The driven rear axle of a 400 g toy car joins two pressed-on wheels and one gear. With y measured from the car's middle, it runs in plain bushes of 3.05 mm bore at 30.1 to 35.1 on both sides. On the left a gear with a hexagonal bore, 3.36 mm across flats and 6.05 long, has its inner end at 23.65 and must be held there against moving inward; a 5.2 mm hole in the gear case surrounds the axle just inside it. On each side a wheel sleeve passes 3 mm up to y = 44 and must stop there. Its grip, and then the hub's, are bores of 2.44 and 2.47 mm that end at 62.5.

Gear and bushes go on over the ends. The loads are 0.25 N m, 40 N upward at y = 55, and a 90 N pull on a wheel. 100,000 a year.

The bushes call for a 3 mm shaft, and bending checks it. The knock acts 22.4 mm outside the bush's middle: 40 x 22.4 = 896 N mm, or 340 MPa in a 3 mm shaft. Hard-drawn steel wire that yields at 650 MPa carries that.

- **Ends:** stepped down to 2.5 mm at y = 44, where a short cone stops the sleeve. The stress at the step is 40 x 11/1.53 = 290 MPa. A knurl rolled on these ends to 2.7 mm bites into the plastic bores, yet gear and bushes still pass over it.
- **Gear seat:** a hexagon 3.4 mm across flats and 6 mm long, against a 4.6 mm collar 1 mm wide. The collar clears the 5.2 mm hole and stops the gear.
- **Length:** 125 mm, with 0.3 mm chamfers to start the presses.

Collar and hexagon are upset from the wire in the header. Turning would cut the whole length down from thicker bar.

CAD program (FreeCAD, mm):

```python
"""Rear axle."""

import math
import FreeCAD as App
import Part
from FreeCAD import Vector

THIN = 1.2
GAP = 0.15  # between mouldings that only meet
SHAFT_D = 3
SHAFT_END = 0.3
LEAD = 0.3
SEAT_Y = 44
SEAT_D = 2.5
AXLE_HALF = 62.5
THRUST_H = 0.25  # height of the pad in the rear gearbox that keeps the gear's web off the wall
AXLE_GEAR_STEPS = (THRUST_H, 3.7, 6.3)
AXLE_SEAT = (3.4, 4.6, 1)
CASE_Y = 31.3


def hexagon(across_flats, z):
    corner = across_flats / 2 / math.cos(math.radians(30))
    points = [Vector(corner * math.cos(math.radians(60 * i)), corner * math.sin(math.radians(60 * i)), z) for i in range(6)]
    return Part.Face(Part.makePolygon(points + points[:1]))


def turned(profile):
    """A shaft from its half section: radius and z, from the axis round to the axis."""
    points = [Vector(r, 0, z) for r, z in profile]
    face = Part.Face(Part.makePolygon(points + points[:1]))
    return face.revolve(Vector(0, 0, 0), Vector(0, 0, 1), 360)


def wheel_seat(zero):
    """The half section of a shaft's stepped end; the shaft's z = 0 lies at y = zero."""
    r, seat, step, end = SHAFT_D / 2, SEAT_D / 2, SEAT_Y - zero, AXLE_HALF - zero
    return [(r, step), (seat, step + r - seat), (seat, end - SHAFT_END), (seat - SHAFT_END, end), (0, end)]


def gear_seat(seat, collar, length, r1):
    """The hexagon beyond a collar that ends at z = collar, its corners turned down at 45 degrees to a shank of radius r1."""
    prism = hexagon(seat[0], collar).extrude(Vector(0, 0, length + 1))
    return prism.common(Part.makeCone(r1 + length, r1, length, Vector(0, 0, collar)))


AXLE_COLLAR, AXLE_HEX = CASE_Y - THIN - GAP - AXLE_GEAR_STEPS[-1], AXLE_GEAR_STEPS[-1] - LEAD

# z is the car's y
r = SHAFT_D / 2
end = wheel_seat(0)
flats, collar_d, collar_width = AXLE_SEAT

# long shank with the collar
long_shank = turned([
    *((x, -z) for x, z in end[::-1]),
    (r, AXLE_COLLAR - collar_width),
    (collar_d / 2, AXLE_COLLAR - collar_width),
    (collar_d / 2, AXLE_COLLAR),
    (0, AXLE_COLLAR),
])

# short shank beyond the hexagon
short_shank = turned([(0, AXLE_COLLAR + AXLE_HEX), (r, AXLE_COLLAR + AXLE_HEX), *end])

axle = long_shank.multiFuse([gear_seat(AXLE_SEAT, AXLE_COLLAR, AXLE_HEX, r), short_shank])

result = axle.removeSplitter()
Part.show(result)
```
